Each end of a welded plough's hinge needs a seat for its bearing bush; that makes two a year. From the outer end face, which the bush's 30 mm flange touches, the bush reaches 20 mm inward and is 23 mm in diameter, for an H7 bore. A rib of 3.4 mm wear plate with a 35.3 mm hole is welded on between 6.8 and 10.2 mm. At 28 mm a tube of 42CrMo4 begins, 35 mm outside and 31 mm inside, which leads to the opposite seat and is welded on too. When the robot rams something, 5 kN passes from the rib into the bush. Both bushes must end up on one axis after all the welding.

Welding will pull the seats out of line, so the bore can't be finished first. The boss is turned with stock left in its bore. After welding, a line reamer guided by the opposite boss takes both to 23 mm H7.

The outside is 35 mm, to fit the rib's hole and run flush with the tube. That leaves 6 mm of wall round the bush under the rib's weld. The body is 28 mm long, so the bush sits wholly inside it.

A spigot of 30.7 mm diameter and 6 mm length enters the tube and lines the two up before welding. The bore runs right through, which lets the reamer and its pilot pass.

S355 itself welds readily, but the 42CrMo4 tube and the wear plate can harden and crack beside a weld, so the joints are preheated and then TIG welded. The seat sees 5,000 N / (23 × 20 mm) = 10.9 MPa, so the steel's strength is not the limit.

The part in build123d (millimetres):

```python
"""Hinge boss."""

from build123d import *

LEAD_IN = 0.5
BUSH_D = 23
BOSS_D, BOSS_L, BOSS_SPIGOT, HINGE_TUBE_WALL, WELD_PLAY = 35, 28, 6, 2, 0.3


def section(points):
    """Half the section of a turned piece, from (radius, height) points."""
    with BuildSketch(Plane.XZ) as half:
        Polygon(*points, align=None)
    return half.sketch


def boss_profile():
    out, spigot, bore, end = BOSS_D / 2, (BOSS_D - WELD_PLAY) / 2 - HINGE_TUBE_WALL, BUSH_D / 2, -BOSS_L - BOSS_SPIGOT
    return [(bore, -LEAD_IN), (bore + LEAD_IN, 0), (out - LEAD_IN, 0), (out, -LEAD_IN), (out, -BOSS_L), (spigot, -BOSS_L), (spigot, end + LEAD_IN), (spigot - LEAD_IN, end), (bore, end)]


with BuildPart() as boss:
    revolve(section(boss_profile()), Axis.Z)

result = boss.part
```
